Between a height knob outside a mower's sealed chassis and a cam inside it, 60,000 shafts a year have to carry up to 1 N m of hand torque through the cover without letting water in. Heights count from the floor of the cam's socket, which is 19 mm deep: the cover's inner boss ends at 28, an 8 × 2 O-ring in an 11.2 mm recess seals at 36, plain 8.24 mm bores guide the shaft up to 56, and the knob's socket runs from 61 to 70 with a 4 mm web above it for an M3 × 10 screw. Both sockets are moulded to suit the shaft's ends, knob and cam must keep one fixed angle to each other, and nobody may pull the shaft out by the knob.

The O-ring needs a smooth, rustproof surface, and bright-drawn stainless bar of 5/16 inch (7.94 mm) has one as bought. It squeezes the 2 mm ring into 1.65 mm, so the outside needs no turning. Grade 303 cuts easily, which suits the small threads and grooves.

The shaft is 69 mm long. A single flat at each end, leaving 6.5 mm, carries the torque and fits its socket in only one way; both flats face the same side, so knob and cam keep their angle. The lower one is 20 mm long for the deep socket, the upper one 9. At 1 N m the flatted section sees about 19 MPa.

Between them the bar stays round where the seal and the bores are. A groove 26 mm from the lower end takes a retaining clip just under the cover's boss, so a pull on the knob ends there. The top is tapped M3, 7 mm deep, for the 6 mm of screw that passes the web, and both ends are chamfered to spare the O-ring.

The end chamfers alone wouldn't spare it. The cover is pushed over the shaft's lower end with the ring already in its recess, where the ring's bore is only 7.24 mm. So the ring would have to climb 0.35 mm all at once at a square step where the 20 mm flat ends, and then cross a sharp clip groove; either could cut it and let water in. That step therefore has a 0.8 mm chamfer like those of the ends, and the groove's upper edge one of 0.4 mm. This starts at 7.14 mm across, inside the ring's bore; one of 0.2 mm would start at 7.54, outside it. The clip pulls on the lower edge, which stays square and is only deburred, so a cover that is taken off again gets a new ring.

The model, in FreeCAD:

```python
"""Spindle, from its lower end, which stands 1 mm above the floor of the cam's socket; z points up to the knob."""

import FreeCAD as App
import Part
from FreeCAD import Vector

CLIP = (7, 14, 0.9)
CLIP_GROOVE = 0.95
SPINDLE_D = 7.938
SPINDLE_FLAT = 6.5
SPINDLE_Z = (172, 241)
SPINDLE_CLIP = 198


def pin(z0, z1, d):
    return Part.makeCylinder(d / 2, z1 - z0, Vector(0, 0, z0))


def block(x0, x1, y0, y1, z0, z1):
    return Part.makeBox(x1 - x0, y1 - y0, z1 - z0, Vector(x0, y0, z0))


SPINDLE_L = SPINDLE_Z[1] - SPINDLE_Z[0]
SPINDLE_FLATS = (20, 9)
SPINDLE_TAP = 7

h, r, clip, step = SPINDLE_L, SPINDLE_D / 2, SPINDLE_CLIP - SPINDLE_Z[0], SPINDLE_FLATS[0]

# groove for DIN 6799 - 7, its upper edge chamfered for the O-ring
points = [(0, 0), (r - 0.8, 0), (r, 0.8), (r, clip), (CLIP[0] / 2, clip), (CLIP[0] / 2, clip + CLIP_GROOVE), (r - 0.4, clip + CLIP_GROOVE), (r, clip + CLIP_GROOVE + 0.4), (r, h - 0.8), (r - 0.8, h), (0, h), (0, 0)]
profile = Part.Face(Part.makePolygon([Vector(x, 0, z) for x, z in points]))
spindle = profile.revolve(Vector(0, 0, 0), Vector(0, 0, 1), 360)

for z0, z1 in ((0, SPINDLE_FLATS[0]), (h - SPINDLE_FLATS[1], h)):
    spindle = spindle.cut(block(-5, 5, SPINDLE_FLAT - r, 5, z0, z1))

# chamfer that leads the O-ring from the lower flat onto the round
lead = Part.makeCone(r - 0.8, r - 0.8 + 2, 2, Vector(0, 0, step))
spindle = spindle.cut(block(-5, 5, SPINDLE_FLAT - r, 5, step - 1, step + 1).cut(lead))

# M3 for the knob's screw
spindle = spindle.cut(pin(h - SPINDLE_TAP, h, 3))
spindle = spindle.cut(pin(h - SPINDLE_TAP - 2, h, 2.5))

result = spindle.removeSplitter()
Part.show(result)
```
